At a robot's elbow, a linear drive has to ride on the housing of the rotary joint, and this part connects the two. Take the joint's axis as the datum.

- The housing is a drum 80 mm across, with a flat pad 38 mm behind the axis. The pad has four M4 threads on a 16 mm square, centred level with the axis.
- The linear drive's flat base, 74 mm round, lies 70 mm above the axis and is centred 26 mm behind it. Four M4 screws come down through it on a 32 × 18 mm pattern, the longer side fore and aft, and reach 5.5 mm below the base.
- An electronics pod sits on the rear, held by two M4 screws 22 mm above and below the axis. Its floor has pockets for screw heads up to 4 mm high.
- The joint's peak torque, 20 N m, may pass through this part.
- Keep it light: it hangs at the end of an arm. Five a year.

The part is an upright on the pad with a shelf at its top, so I mill it as one profile, 30 mm wide, from a block of 6061-T6. A bent sheet or a bolted pair would give at the corner, and that would show at the arm's tip.

The upright is 8 mm thick. Its weakest section is at a pair of pad holes, where 21 mm of width is left. If all 20 N m passed there, the stress would be 20,000 / 224 mm³ = 89 MPa, about a third of yield.

The shelf is 10 mm thick, which allows blind threads 6.6 mm deep for the drive's screws. A 20 mm radius joins it to the upright, and its underside clears the drum by 20 mm. The pad screws go in from behind, with their heads in the pod's pockets. The pod's two threads run right through the upright.

The part in OpenSCAD (millimetres):

```openscad
// Neck. It rises from the elbow module's rear pad to the slide drive.

$fn = 96;
eps = 0.01;

PITCH = 0.7;  // M4
CLEAR = 4.5;  // M4
PAD = 38;
PAD_SQUARE = 16;
SLIDE_X = -26;
NECK_T = 8;
NECK_W = 30;
NECK_LOW = -30;
NECK_TOP = 70;
NECK_HALF = 22;
NECK_SCREW_SPAN = [32, 18];
POD_SCREW_Z = 22;

// A flat-bottomed hole, down from the origin.
module drilled(d, depth) {
    translate([0, 0, -depth]) cylinder(d = d, h = depth + eps);
}

// A blind thread, with its core hole two pitches deeper.
module tapped(d, depth) {
    drilled(d, depth);
    drilled(d - PITCH, depth + 2 * PITCH);
}

// A hole right through a wall of that thickness.
module through(d, depth) {
    drilled(d, depth + eps);
}

// The place of a hole on the neck's back face.
module on_back(y, z) {
    translate([back, y, z]) rotate([0, -90, 0]) children();
}

function grid(a, b) = [for (i = [1, -1], j = [1, -1]) [i * a / 2, j * b / 2]];

PAD_HOLES = grid(PAD_SQUARE, PAD_SQUARE);
NECK_SCREWS = [for (p = grid(NECK_SCREW_SPAN[0], NECK_SCREW_SPAN[1])) [SLIDE_X + p[0], p[1]]];

back = -PAD - NECK_T;
shelf = NECK_TOP - 10;

module outline() {
    // Rounds the two inner corners.
    offset(r = -20) offset(delta = 20)
        polygon([
            [back, NECK_LOW],
            [-PAD, NECK_LOW],
            [-PAD, shelf],
            [SLIDE_X + NECK_HALF, shelf],
            [SLIDE_X + NECK_HALF, NECK_TOP],
            [SLIDE_X - NECK_HALF, NECK_TOP],
            [SLIDE_X - NECK_HALF, 52],
            [back, 44]
        ]);
}

difference() {
    rotate([90, 0, 0])
        linear_extrude(height = NECK_W, center = true)
            outline();

    for (p = PAD_HOLES)
        on_back(p[0], p[1]) through(CLEAR, NECK_T);

    for (s = [1, -1])
        on_back(0, s * POD_SCREW_Z) through(4, NECK_T);

    for (p = NECK_SCREWS)
        translate([p[0], p[1], NECK_TOP]) tapped(4, 6.6);
}
```
